Design the left of two upright plates that carry a circuit breaker's spring drive; 2,000 a year.

Points are mm rearward and upward from the charging shaft.
- Bushes, 18 outside: (0, 0), (−44, 2)
- Half shaft, 10: (−44, 99)
- Latch rod, 8: (−52, 62)
- Rods and flag pivot, 6: (27.3, 28.6), (−30, 128), (−4, 119), (−44, 77)
- Spacers with M6 bolts: (−68, −36.8), (46, −33)
- Interlock: M4 studs (22, −52), (−22, 59); 3 mm pin (−53.5, 104.4), rising 3.8
- Main shaft, 20: (48, 80). It is mounted first; the plate slides on from the front and backs it against forward push.

A release shelf rests on top, at 133. The moulded wall is 61 behind. Outboard of the plate's inner face it has M8 threads 14.5 out at heights −48, −13 and 115, a 5 mm dowel 14.5 out at −32, and an M4 thread 17.5 out at −59.5.

Over both plates, the closing spring pushes the rear spacer backward with 2.1 kN. The lever's bushes take about 3.5 kN forward and upward, and the charging shaft's about 2 kN backward and downward.

The drive's main pivots are all in this one plate, so their spacing comes from a single laser program and the bearing holes are reamed afterwards. It is 3 mm S235, cut and bent. The spring's force runs from the rear spacer to the lever's bush inside the plate, and hardly loads the moulded wall. Half of 2.1 kN on a 6 mm bolt in 3 mm steel is 58 MPa.

The rear edge is bent outward into a flange for the wall's screws and dowel, which leaves the space between the plates free for the mechanism.

The flange stops at 65 mm and starts again at 97 mm above the charging shaft. Through this gap an open slot, 20.2 mm wide, slides over the main shaft. Its round front end then backs the shaft with 0.1 mm of play.

The interlock's two stud holes are tapped in the plate itself. Its pin has a slot 4 mm wide that lets it rise 3.8 mm. The top edge is straight, to carry the shelf.

The model, in CadQuery:

```python
"""Left mechanism plate.
x = 0 is midway between the two plates, y runs rearward and z upward; the charging shaft, CAM_SHAFT, lies at y = 74, z = 125."""

from math import acos, atan2, cos, degrees, dist, radians, sin
import cadquery as cq


def polar(centre, radius, angle):
    return (centre[0] + radius * cos(radians(angle)), centre[1] + radius * sin(radians(angle)))


def bearing(a, b):
    return degrees(atan2(b[1] - a[1], b[0] - a[0]))


def knee(a, ra, b, rb, side=1):
    """Where a link of length ra from a meets one of length rb from b, left (1) or right (-1) of the line from a to b."""
    d = dist(a, b)
    return polar(a, ra, bearing(a, b) + side * degrees(acos((ra * ra + d * d - rb * rb) / (2 * ra * d))))


POLE_PITCH = 115
WALL_X = POLE_PITCH / 2
CASE_Y = 135
PLATE_IN, PLATE_T, PLATE_TOP = 43, 3, 258
PLATE_OUT = PLATE_IN + PLATE_T
PLATE_BOLT_Z, PLATE_DOWELS, FLANGE_SCREWS = (77, 112, 240), [(WALL_X, 93)], [(60.5, 65.5)]
MAIN_SHAFT, MAIN_D, MAIN_SWING = (122, 205), 20, 50
TOGGLE_ARM = 34
TOGGLE_ANGLE = -105
CAM_SHAFT = (74, 125)
LEVER_AT = (30, 127)
SPRING_PIN = polar(LEVER_AT, 36, -105.5)
TIE_BAR = polar(SPRING_PIN, 15, 196)
TRUNNION = (120, 92)
ANCHOR_R = 38
ANCHOR_ANGLE = 114
SECOND_LINK = 36
THIRD_LINK = 49
TOGGLE_SHUT = polar(MAIN_SHAFT, TOGGLE_ARM, TOGGLE_ANGLE + MAIN_SWING)
LATCHED_PIN = polar(CAM_SHAFT, ANCHOR_R, ANCHOR_ANGLE)
KNEE_SHUT = knee(LATCHED_PIN, SECOND_LINK, TOGGLE_SHUT, THIRD_LINK, -1)
TOGGLE_STOP = polar(polar(KNEE_SHUT, 4, bearing(KNEE_SHUT, TOGGLE_SHUT)), 12, bearing(KNEE_SHUT, TOGGLE_SHUT) - 90)
LATCH_ROD, HALF_SHAFT, ANCHOR_ROD, FLAG_AT = (22, 187), (30, 224), (44, 253), (30, 202)
INTERLOCK_LIFT = 3.8
INTERLOCK_STUDS = [(96, 73), (52, 184)]
INTERLOCK_PIN = (HALF_SHAFT[0] - 9.5, HALF_SHAFT[1] + 5.4)
LOCK_ROD = (70, 244)

middle, root = PLATE_IN + PLATE_T / 2, CASE_Y - 7
web = cq.Workplane("YZ", origin=(PLATE_IN, 0, 0))  # sketches in (y, z)
flange = cq.Workplane("XZ", origin=(0, CASE_Y, 0))  # sketches in (x, z)

# The web, drawn as a right-hand piece; the third number is the corner's radius
corners = [(-2, 77, 4), (44, 77, 1), (44, 66, 2), (root, 66, 0), (root, PLATE_TOP, 0), (12, PLATE_TOP, 3), (12, 205, 5), (-2, 170, 5)]
plate = web.polyline([c[:2] for c in corners]).close().extrude(PLATE_T)
for y, z, r in corners:
    if r:
        plate = plate.edges(cq.selectors.NearestToPointSelector((middle, y, z))).fillet(r)

# Two bent flanges; the inner radius is one thickness
bend_x, bend_y = PLATE_OUT + PLATE_T, CASE_Y - 2 * PLATE_T
for z0, z1 in ((66, 190), (222, 256)):
    plate = plate.union(
        cq.Workplane("XY", origin=(0, 0, z0))
        .moveTo(PLATE_IN, root)
        .lineTo(PLATE_IN, bend_y)
        .tangentArcPoint((bend_x, CASE_Y), relative=False)
        .lineTo(67, CASE_Y)
        .lineTo(67, CASE_Y - PLATE_T)
        .lineTo(bend_x, CASE_Y - PLATE_T)
        .tangentArcPoint((PLATE_OUT, bend_y), relative=False)
        .lineTo(PLATE_OUT, root)
        .close()
        .extrude(z1 - z0)
    )
plate = plate.union(flange.center(60.5, 69.5).rect(13, 21).extrude(PLATE_T).edges("|Y").fillet(4))

# Holes and cutouts in the flanges
for d, points in ((9, [(WALL_X, z) for z in PLATE_BOLT_Z]), (5.2, PLATE_DOWELS), (4.5, FLANGE_SCREWS)):
    plate = plate.cut(flange.pushPoints(points).circle(d / 2).extrude(CASE_Y - root))
plate = plate.cut(flange.center(45.75, 152.5).rect(31.5, 25).extrude(CASE_Y - root).edges("|Y").fillet(6))
plate = plate.cut(flange.polyline([(67, 172), (67, 190), (51, 190)]).close().extrude(CASE_Y - root))

# Holes and slots in the web
plate = plate.cut(web.center(MAIN_SHAFT[0] + 10, MAIN_SHAFT[1]).slot2D(20 + MAIN_D + 0.2, MAIN_D + 0.2).extrude(PLATE_T))
for d, points in (
    (18, [CAM_SHAFT, LEVER_AT]),
    (10, [HALF_SHAFT]),
    (8, [LATCH_ROD]),
    (6.6, [TIE_BAR, TRUNNION]),
    (6, [TOGGLE_STOP, ANCHOR_ROD, LOCK_ROD, FLAG_AT]),
    (4, INTERLOCK_STUDS),
):
    plate = plate.cut(web.pushPoints(points).circle(d / 2).extrude(PLATE_T))
plate = plate.cut(
    web.center(INTERLOCK_PIN[0], INTERLOCK_PIN[1] + INTERLOCK_LIFT / 2).slot2D(INTERLOCK_LIFT + 4, 4, 90).extrude(PLATE_T)
)

# The left side is the mirror image
result = plate.mirror("YZ")
```
